Closes the underside of the oil-filled gear case that turns a robot arm about its upright axis. Datum: that axis and the case's flat joint face; depths count downward.
- Case opening: the outline round circles of radius 144 at (−8, 5), 97 at (−121, 78) and 32 at (−195, −30).
- Main taper bearing on the axis, 140 × 25, at depth 20 to 45, with a 0.5 shim under it; about 25 kN radial at peak torque, and 45 kN for an instant if the arm runs into its shoulder stop. Below it a 120 × 12 shaft seal.
- Needle bearing 26 × 16 at (−121, 78), depth 4 to 20; 8 kN. The shaft's end needs 4.5 more. Its pinion, 31 across, can slide down to depth 3.
- A stop dog, 24 wide, pivots at (−135, 0). It must be caught after 33° either way, when a fixed pin pushes it with 22 kN, 47 from the pivot. The pin is 22 thick, stands 187 from the axis and reaches up to depth 19.
- A 6 mm gauge pin passes at (−256, −36).
- The fixed base rises to depth 64 near the axis, and at the rear, from 150 outward, to depth 33.
- Cement dust outside; 800 a year.

The cover holds two bearings in line with their partners in the case, so it must be stiff and come back to the same place. I cast it in ductile iron, which grows with the steel bearings and takes the dog's blows, and cut every seat from the joint face.

The plate is 12 mm thick. A conical hub runs down to depth 61, 3 mm clear of the base, and leaves about 19 mm of iron round the main cup. A web-like boss, 18 mm deep, joins the needle bearing to the hub.

Thirteen M6 screws clamp the rim. A round dowel and a diamond pin locate it. A film of flange sealant closes the joint, metal to metal, and a coating seals the screws' threads, also that of the dog's M8, whose hole opens into the oil.

One screw, at (107, −93), stands 2 mm further out than the others of its arc. On the arc, its hole would leave only 1.5 mm of joint beside the case's opening; here it leaves 3.5 mm, and 3.7 mm to the rim. I ask the case's designer to move its tapped hole outward by the same 2 mm.

The dog turns on an M8 screw. Two round lugs, 24 mm across and 17 mm high, catch it 38 mm from the pivot, where the load is 22 × 47 / 38 = 27 kN. They lie inside the circle that the stop pin sweeps. A small ear on the rim carries the reamed hole for the gauge pin.

The model, in FreeCAD:

```python
"""Gear cover 1, where it sits in the robot: Z points up along the axis and the joint face lies at Z = 193, so a depth d is at Z = 193 - d."""

import math
import FreeCAD as App
import Part
from FreeCAD import Vector

FIT = "fit"  # marks a step that is bored to size and has a lead-in
LEAD_IN = 0.5
PITCH = {3: 0.5, 4: 0.7, 5: 0.8, 6: 1, 8: 1.25, 10: 1.5, 12: 1.5, 16: 2}  # M12 is a fine thread
CLEARANCE = {3: 3.4, 4: 4.5, 5: 5.5, 6: 6.6, 8: 9, 10: 11, 16: 18}
CENTRE = [(0, 0)]


def polar(radius, angle, centre=(0, 0)):
    return centre[0] + radius * math.cos(math.radians(angle)), centre[1] + radius * math.sin(math.radians(angle))


def ring(radius, angles, centre=(0, 0)):
    return [polar(radius, angle, centre) for angle in angles]


# A cut is (kind, way, level, spots, steps): the tool comes from way; steps are (diameter, depth under level)
def bored(way, level, spots, *steps):
    return "bore", way, level, spots, steps


def bearing_seat(diameter, depth):
    """The step of a bore that holds a bearing's outer ring: N7."""
    return diameter - (0.02 if diameter > 50 else 0.01), depth, FIT


def tight_seat(diameter, depth):
    """The seat of a drawn needle cup, or of a taper cup in aluminium, which grows when warm: P7 to R7."""
    return diameter - (0.04 if diameter > 50 else 0.03), depth, FIT


def drilled(way, level, spots, diameter, depth):
    return "drill", way, level, spots, [(diameter, depth)]


def tapped(way, level, spots, size, depth):
    return "tap", way, level, spots, [(size, depth), (size - PITCH[size], depth + 2 * PITCH[size])]


def reamed(way, level, spots, diameter, depth, beyond=1):
    return "ream", way, level, spots, [(diameter, depth), (diameter - (0.25 if diameter > 13 else 0.2), depth + beyond)]


def centres(module, pinion, wheel):
    return module * (pinion + wheel) / 2


DOWEL = 6
SHIM = 0.5  # under the main bearing's cup, picked from a set to preload it against its partner in the case
ZERO_PIN = 6
ZERO_LUG = 10
OVERRUN = 2  # degrees from the end of the controller's range to the mechanical stop of axes 1 to 3
BLEND, SMALL_BLEND = 6, 3
FLOAT = 3
MAIN_LAST = (2, 13, 131)  # module, teeth of the pinion and of the wheel
LAYOUT = {1: (147, 245), 2: (-68, -85), 3: (216, 120), 4: (-30, -68)}  # bearing of the pinion shaft from the axis, and of the motor from that shaft
SHAFT_1 = polar(centres(*MAIN_LAST), LAYOUT[1][0])
FREE_END = 1.5
BASE_HUB = 129
STOP_PIN_AT = (187, 0)
STOP_PIN = 22
ZERO_1 = (-256, -36)
DECK_CENTRE = (-18, 12)
DECK_SPLIT = 193
DECK = [(*DECK_CENTRE, 170), (*SHAFT_1, 114), (-212, 45, 35), (-212, -55, 35)]
# The screw at -40 degrees stands 2 further out, which leaves 3.5 of joint between its hole and the case's opening
COVER_1_SCREWS = ring(161, (62, 28, -6, -74, -108), DECK_CENTRE) + ring(163, [-40], DECK_CENTRE) + ring(105.5, (92, 128, 164), SHAFT_1) + [(-238, -10), (-222, -78), (-145, -112), (-58, 178)]
COVER_1_DOWELS = ring(161, [45], DECK_CENTRE) + [(-237, 28)]
COVER_1_THICK = 12
COVER_HUB_RADIUS = 84
DOG_AT = (-135, 0)
DOG_HALF = 12
DOG_LUG_AT = 38
DOG_LUG = 12
DOG_LUG_HEIGHT = 17
PIN_FROM_DOG = Vector(*polar(STOP_PIN_AT[0], OVERRUN, DOG_AT), 0)
DOG_SWING = math.degrees(math.atan2(PIN_FROM_DOG.y, PIN_FROM_DOG.x) + math.asin((DOG_HALF + STOP_PIN / 2) / PIN_FROM_DOG.Length))
DOG_LUGS = [polar(DOG_HALF + DOG_LUG, 180 + side * (DOG_SWING + 90), polar(DOG_LUG_AT, 180 + side * DOG_SWING, DOG_AT)) for side in (1, -1)]
MAIN_NEEDLE_END = ((34, 4), tight_seat(26, 20), (21, 20 + FREE_END + FLOAT))  # room for the pinion, needle bearing, room for the shaft's end
COVER_1_CUTS = [
    bored("+Z", DECK_SPLIT, CENTRE, (144, 19), bearing_seat(140, 45 + SHIM), (120, 58, FIT), (104, 62)),
    bored("+Z", DECK_SPLIT, [SHAFT_1], *MAIN_NEEDLE_END),
    drilled("+Z", DECK_SPLIT, COVER_1_SCREWS, CLEARANCE[6], COVER_1_THICK + 1),
    reamed("+Z", DECK_SPLIT, COVER_1_DOWELS, DOWEL, COVER_1_THICK + 1),
    reamed("+Z", DECK_SPLIT, [ZERO_1], ZERO_PIN, COVER_1_THICK + 1),
    tapped("+Z", DECK_SPLIT, [DOG_AT], 8, COVER_1_THICK + 3),
    bored("-Z", DECK_SPLIT - COVER_1_THICK, COVER_1_SCREWS, (12, 1)),
    bored("-Z", DECK_SPLIT - COVER_1_THICK, [DOG_AT], (18, 1)),
]


def band(circles, z, grow=0):
    """The wire of a band drawn round the circles, at height z."""
    outmost = [max(circles, key=lambda c: c[0] * u + c[1] * v + c[2]) for u, v in ring(1, [k / 2 + 0.1 for k in range(720)])]
    rim = [circle for circle, before in zip(outmost, outmost[-1:] + outmost) if circle != before]
    leaves = [math.degrees(math.atan2(b[1] - a[1], b[0] - a[0]) - math.acos((a[2] - b[2]) / math.dist(a[:2], b[:2]))) for a, b in zip(rim, rim[1:] + rim)]
    pieces = []
    for circle, after, start, end in zip(rim, rim[1:] + rim, leaves[-1:] + leaves, leaves):
        arc = [Vector(x, y, z) for x, y in ring(circle[2] + grow, (start, start + (end - start) % 360 / 2, end), circle)]
        pieces.append(Part.Arc(*arc).toShape())
        pieces.append(Part.LineSegment(arc[-1], Vector(*polar(after[2] + grow, end, after), z)).toShape())
    return Part.Wire(pieces)


def extruded(outline, start, end, draft, edge=0):
    """An outline extruded down from start to end, with draft, and rounded at its far edge."""
    shrink = (start - end) * math.tan(math.radians(draft))
    if len(outline) == 1:
        x, y, radius = outline[0]
        feature = Part.makeCone(radius - shrink, radius, start - end, Vector(x, y, end))
    else:
        feature = Part.makeLoft([band(outline, start), band(outline, end, -shrink)], True, True)
    if edge:
        feature = feature.makeFillet(edge, [e for e in feature.Edges if abs(e.CenterOfMass.z - end) < 0.01])
    return feature


def spun(points):
    """The solid that a (radius, height) outline sweeps round Z."""
    outline = Part.makePolygon([Vector(r, 0, h) for r, h in points + points[:1]])
    return Part.Face(outline).revolve(Vector(0, 0, 0), Vector(0, 0, 1), 360)


def machine(body, cuts):
    """Bores, drills, reams and taps the listed holes."""
    tools = []
    for kind, way, level, spots, steps in cuts:
        points, top = [(0, 0)], 0
        for diameter, depth, *fit in steps:
            points += [(diameter / 2 + LEAD_IN, -top), (diameter / 2, -top - LEAD_IN)] if fit else [(diameter / 2, -top)]
            points.append((diameter / 2, -depth))
            top = depth
        point = 0 if kind == "bore" else diameter / 2 * math.tan(math.radians(20))
        points.append((0, -top - point))
        if way == "-Z":
            points = [(r, -h) for r, h in points]
        tool = spun(points)
        tools += [tool.translated(Vector(x, y, level)) for x, y in spots]
    return body.cut(tools).removeSplitter()


def gear_cover_1_casting():
    under = DECK_SPLIT - COVER_1_THICK
    cover = extruded(DECK, DECK_SPLIT, under, draft=2, edge=2)

    hub = extruded([(0, 0, COVER_HUB_RADIUS + 12)], under + 1, BASE_HUB + 3, draft=12, edge=5)
    cover = cover.fuse(hub).removeSplitter()
    # The circle where the hub meets the deck
    foot = [e for e in cover.Edges if e.CenterOfMass.distanceToPoint(Vector(0, 0, under)) < 0.01]
    cover = cover.makeFillet(BLEND, foot)

    rib = extruded([(*SHAFT_1, 22), (0, 0, 40)], under, under - 18, draft=3, edge=5)
    cover = cover.fuse(rib).removeSplitter()
    # The edges where the rib meets the hub; the round runs on along the rib's foot
    corner = [
        e for e in cover.Edges
        if e.CenterOfMass.x < 0
        and COVER_HUB_RADIUS < math.hypot(e.CenterOfMass.x, e.CenterOfMass.y) < COVER_HUB_RADIUS + 12 + BLEND
    ]
    cover = cover.makeFillet(SMALL_BLEND, corner)

    for u, v in DOG_LUGS:
        lug = extruded([(u, v, DOG_LUG)], under, under - DOG_LUG_HEIGHT, draft=1, edge=2)
        cover = cover.fuse(lug).removeSplitter()
    zero_lug = extruded([(*ZERO_1, ZERO_LUG), (ZERO_1[0] + 20, ZERO_1[1], ZERO_LUG + 4)], DECK_SPLIT, under + 2, draft=2)
    return cover.fuse(zero_lug).removeSplitter()


casting = gear_cover_1_casting()

result = machine(casting, COVER_1_CUTS)
Part.show(result)
```
